- Closes the outer end of a drone's left wing and joins its two skins there.
- Datum: chord plane; x outboard from the aircraft's centre, y forward.
- The wing ends at x 1240 with a chord from y -64 to -240. It is 12.7 mm high above the chord plane and 8.4 mm below it; the skins are 0.7 mm thick.
- Inside the wing, core, spars and nose strip stop at x 1227. Behind y -181 stands the spar of a moving elevon, whose end passes 1.2 mm from this piece.
- The aircraft may span 3 m at most.
- Air load: about 15 N at 3 g. Ground crew also steady the aircraft here.
- Outdoors, painted. 60 a year.

Glue area and low mass at the far end of the wing decide this piece. I print it in PA12 powder: it is curved in every direction, hollow, and too few are needed for a mould.

A spigot reaches 12 mm into the wing, 0.15 mm under both skins at x 1240. It runs straight in while the wing sweeps, so at its inner end the gap opens to about 0.55 mm at y -100 and 4 mm at the nose: it needs a gap-filling adhesive. With some 118 mm of chord on each side, that gives about 2,800 mm2 of glue, and the 80 mm behind y -100 alone give 1,900, ample for 15 N. It stops 1 mm ahead of the elevon's spar. Its wall is about 1.7 mm, since it takes the crew's hands; the shell beyond has about 1 mm.

Outboard, the tip tapers from 176 to 64 mm of chord and turns up by 67 mm. It ends near x 1350, well inside the 3 m span. The hollow stops at x 1338, so the thin outer edge is solid and stands a knock. It opens through the spigot, where loose powder leaves.

The shell's hollow starts at x 1242, and the bore through the spigot ends at y -178. That leaves a 2 mm web, which ties the spigot to the shell and shuts the rear. With a hollow right from x 1240, only 0.15 mm of material would join spigot and shell at the thickest part of the chord, and next to none from y -110 to -85, so the crew's hands could break the tip off. Behind the elevon's spar the hollow would also lie open, 30 mm long and up to 9 mm high, and let rain into the wing.

The model, in CadQuery:

```python
"""Wing tip left: built as the right one, then mirrored, so that it lies at negative x."""

from math import hypot, sqrt
import cadquery as cq

BOND = 0.15
WING_WALL = 0.7
WING_EDGE = 0.5
PANEL_X, TIP_X = 420, 1240
PANEL_LEAD, PANEL_TRAIL = (206, -64), (-157, -240)  # at PANEL_X and TIP_X
CROWN, KEEL = 0.072, 0.048  # height above and below the chord, as shares of it
TIP_ROWS = [  # x, z, roll, leading edge, trailing edge
    (1262, 1, 7, -73, -242),
    (1285, 7, 21, -88, -244),
    (1306, 18, 35, -108, -245),
    (1324, 33, 46, -130, -244),
    (1338, 50, 54, -152, -242),
    (1349, 67, 58, -173, -237),
]
ELEVON_X = 760
ELEVON_CHORDS = (72, 46)
TIP_WEB = 2  # it ties the spigot to the shell, and shuts the tip behind the elevon's spar


def steps(a, b, count):
    return [a + (b - a) * k / count for k in range(count + 1)]


def root_of(f, a, b):
    """Where f changes its sign between a and b."""
    rising = f(a) < 0
    for _ in range(26):
        a, b = ((a + b) / 2, b) if (f((a + b) / 2) < 0) == rising else (a, (a + b) / 2)
    return a


def along_panel(x, ends):
    return ends[0] + (ends[1] - ends[0]) * (x - PANEL_X) / (TIP_X - PANEL_X)


def chord_row(lead, trail):
    return lead, trail, CROWN * (lead - trail), KEEL * (lead - trail)


def panel_row(x):
    return chord_row(along_panel(x, PANEL_LEAD), along_panel(x, PANEL_TRAIL))


def foil(row, u, side):
    """y and z on the upper (1) or lower (-1) side; u runs from 0 at the leading edge to 1. The fuller underside gives reflex."""
    lead, trail, above, below = row
    height, taper = (above, 1.15) if side > 0 else (below, 1.0)
    peak = 0.5 / (0.5 + taper)
    fullness = u * max(1 - u * u, 0) ** taper / (sqrt(peak) * (1 - peak) ** taper)
    return lead - (lead - trail) * u * u, side * (height * fullness + WING_EDGE * u * u)


def wing_point(x, u, side, depth=0.0):
    """A point of the wing at x, that far under its skin."""
    here, before, out = (cq.Vector(x, *foil(panel_row(s), v, side)) for s, v in ((x, u), (x, u - 0.0001), (x + 1, u)))
    inward = cq.Vector(side, 0, 0).cross(here - before).normalized() if u else cq.Vector(0, -1, 0)
    return here + inward * (depth * hypot(1, inward.dot(out - here)))


def wing_height(x, y, side):
    return wing_point(x, root_of(lambda u: wing_point(x, u, side).y - y, 0, 1), side).z


def foil_edge(points):
    """A spline through points that leaves the leading edge upright."""
    last = (points[-1] - points[-2]) * 1.5 - (points[-2] - points[-3]) * 0.5
    first = cq.Vector(0, 0, points[1].z - points[0].z)
    return cq.Edge.makeSpline(points, tangents=[first, last], parameters=list(range(len(points))), scale=False)


def wing_edge(x, side, depth):
    """One side of the airfoil at x. Under the skin it ends where it meets the chord plane."""
    end = root_of(lambda u: wing_point(x, u, side, depth).z, 0.6, 1)
    points = [wing_point(x, u, side, depth) for u in steps(0, end, 14)]
    return foil_edge([*points[:-1], cq.Vector(x, points[-1].y, 0)])


def closed(upper, lower):
    return cq.Wire.assembleEdges([upper, cq.Edge.makeLine(upper.endPoint(), lower.endPoint()), lower])


def wing_section(x, depth):
    return closed(wing_edge(x, 1, depth), wing_edge(x, -1, depth))


def tip_section(x, z, roll, lead, trail, wall=0.0):
    _, _, above, below = chord_row(lead, trail)
    row = (lead - 3.5 * wall, trail + 0.13 * (lead - trail) * bool(wall), above - wall, below - wall)
    upper, lower = (foil_edge([cq.Vector(0, *foil(row, u, side)) for u in steps(0, 1, 14)]) for side in (1, -1))
    return closed(upper, lower).moved(cq.Location(cq.Vector(x, 0, z), cq.Vector(0, 1, 0), -roll))


def hinge_y(x):
    return along_panel(x, PANEL_TRAIL) + ELEVON_CHORDS[0] + (ELEVON_CHORDS[1] - ELEVON_CHORDS[0]) * (x - ELEVON_X) / (TIP_X - ELEVON_X)


def elevon_r(x):
    return (wing_height(x, hinge_y(x), 1) - wing_height(x, hinge_y(x), -1)) / 2


def elevon_spar_y(x):
    """The front face of the spar that carries the elevon."""
    return hinge_y(x) + elevon_r(x) + 5


def make_wing_tip_right():
    root, rear = (TIP_X, 0, 0, *panel_row(TIP_X)[:2]), elevon_spar_y(TIP_X - 12) + 1

    shell = cq.Solid.makeLoft([tip_section(*row) for row in (root, *TIP_ROWS)])
    spigot = cq.Solid.extrudeLinear(wing_section(TIP_X, WING_WALL + BOND), [], cq.Vector(-12, 0, 0))
    behind = cq.Workplane().box(20, 100, 50).translate((TIP_X - 10, rear - 50, 0))

    # the shell's hollow, outboard of the web
    hollow = cq.Workplane(obj=cq.Solid.makeLoft([tip_section(*row, 1) for row in (root, *TIP_ROWS[:5])])).intersect(
        cq.Workplane().box(200, 600, 200, centered=(False, True, True)).translate((TIP_X + TIP_WEB, 0, 0))
    )

    # the bore through web and spigot, ahead of the spigot's rear wall
    bore_section = tip_section(*root, 2.6).moved(cq.Location(cq.Vector(TIP_WEB + 1, 0, 0)))
    bore = cq.Workplane(obj=cq.Solid.extrudeLinear(bore_section, [], cq.Vector(-16, 0, 0))).intersect(
        cq.Workplane().box(40, 300, 50, centered=(True, False, True)).translate((TIP_X, rear + TIP_WEB, 0))
    )

    return cq.Workplane(obj=shell).union(cq.Workplane(obj=spigot)).cut(behind).cut(hollow).cut(bore)


part = make_wing_tip_right()

result = part.mirror("YZ")
```
